Conveyor side guides for cartons are each carried by two arms, which let the guide be set across the belt and then locked. Each arm is welded to the back of a stainless guide 34 mm high and rests on a bracket 30 mm wide, where an M6 screw clamps it; measured from the guide's back, that screw must be able to sit anywhere from 27 to 145 mm, and the bracket's support begins 14 mm before it. The arm passes 5 mm above a moving belt and the guide's lower edge 4 mm above it, cartons push along the arm with 70 N, and a hand may rest on the guide, between the arms or over one of them, with 50 N. At four in each conveyor, 160 are needed a year.

A flat strip with a long slot gives the whole adjustment in one cut. It is stainless, like the guide that it is welded to, but 4 mm thick to the guide's 3 mm, and laser-cut 30 mm wide and 160 mm long.

The slot is 6.6 mm wide and 124 mm long. Its ends lie 3 mm beyond the screw's two extreme places, so an M6 shank meets them exactly at 27 and 145 mm and the slot itself is the stop. Beyond it, 12 mm of material closes the end, whose corners are rounded to 8 mm.

The cartons' 70 N runs along the strip and hardly stresses it. The hand is worse. With the guide set farthest in, 50 N over one arm acts 131 mm from the support: 6.6 N·m on the 62 mm³ beside the slot, or about 105 MPa. That is about half of what stainless bears before it stays bent; someone who leans on the guide would still bend the arm.

It is stiffness that sets the thickness. A 3 mm strip would just hold the hand, at about 187 MPa, but the same 50 N would bend it down by 3.6 mm at the guide, and the guide's own weight, some 5 N on this arm, by 0.4 mm more. That would use up the 4 mm under the guide, which would then rub on the moving belt. The 4 mm strip bends by 1.7 mm in all, and leaves 2.3 mm over the belt.

The part in build123d (millimetres):

```python
"""Guide arm. Welded on a guide's back, and clamped on its bracket through the slot."""

from build123d import *

CLEAR = {3: 3.4, 4: 4.5, 5: 5.5, 6: 6.6, 8: 9, 10: 11}
BELT_X = -1075
CONVEYOR_W = 400
GUIDE_T = 3
LANE_RANGE = (190, 308)
GUIDE_ARM_W = 30
GUIDE_ARM_T = 4  # stiff enough to keep the guide off the belt under a hand
GUIDE_SCREW_OUT = 24
PUSHER_FRONT = -1238
CYLINDER_X = PUSHER_FRONT
YOKE_GAP = 25
YOKE_T = 14
BLADE_T = 10
BLADE_X = CYLINDER_X + YOKE_GAP + YOKE_T + BLADE_T
GUIDE_SLOT = [BELT_X + CONVEYOR_W / 2 + GUIDE_SCREW_OUT - BLADE_X - width - GUIDE_T for width in LANE_RANGE]  # the screw's places, from the guide's back

with BuildPart() as arm:
    with BuildSketch():
        Rectangle(GUIDE_SLOT[0] + GUIDE_ARM_W / 2, GUIDE_ARM_W, align=(Align.MIN, Align.CENTER))
        fillet(vertices().group_by(Axis.X)[-1], 8)
        with Locations((sum(GUIDE_SLOT) / 2, 0)):
            SlotOverall(GUIDE_SLOT[0] - GUIDE_SLOT[1] + 6, CLEAR[6], mode=Mode.SUBTRACT)
    extrude(amount=GUIDE_ARM_T)

result = arm.part
```
